This piece closes the lower front of a wooden paint box, and the drawer slides out over it. Take the box's centreline, its front face and the underside of its walls as datums.

The box sides are 15 mm thick, with outer faces 129 mm either side of centre. Their front ends come flush with the front face and can be cut to suit your corner joint. Two channel walls, 10 mm thick and 30 mm high, are centred 53.8 mm either side of centre; their front ends stop 11 mm behind the front face. Plywood floors are glued underneath. The drawer's underside runs 30 mm above the datum.

With the loaded drawer out, about 45 N presses on the top front edge. The easel is used outdoors. We need 2,000 a year.

The drawer sets the top at 30 mm, and the box sets the length at 258 mm. I make the rail from planed beech, 15 mm thick like the sides, with the grain along its length.

Each end is a finger joint on a 10 mm pitch. The middle 10 mm is cut away, which leaves a finger above and one below to lock around a tongue on the side. The cuts run straight through, so a router or saw makes them without corners to square.

Two housings in the back, 10 mm wide and 4 mm deep, take the channel walls and locate them for gluing. They leave 11 mm of wood. Even if the 45 N acted at mid-span with no help from the floors, bending stays under 2 MPa, so the section follows from the joints and not from strength.

The model, in OpenSCAD:

```openscad
// Front rail. Y = 0 is the middle of its thickness, so the box's front face is at Y = -7.5; +Y points to the back.

$fn = 96;

FINGER = 10; // pitch of the corner joints
WASHER = 1.2;
HOUSING = 4; // depth of housing joints
BOX_W = 258;
WALL = 15;
RAIL_H = 30;
INNER_T = 10; // walls of the rear leg's channel
END_T = 18;
LEG_W = 28;
LINK_T = 10;
FORK_GAP = LEG_W + 2 * WASHER;
INNER_X = FORK_GAP / 2 + LINK_T / 2 + 3 * (LINK_T + WASHER);
eps = 0.01;

module finger_gaps() {
    for (x = [-BOX_W / 2, BOX_W / 2])
        translate([x, 0, FINGER + FINGER / 2])
            cube([2 * WALL, END_T, FINGER], center = true);
}

module housings() {
    for (x = [-INNER_X, INNER_X])
        translate([x, WALL / 2, RAIL_H / 2])
            cube([INNER_T, 2 * HOUSING, RAIL_H + 2 * eps], center = true);
}

difference() {
    translate([-BOX_W / 2, -WALL / 2, 0])
        cube([BOX_W, WALL, RAIL_H]);
    finger_gaps();
    housings();
}
```
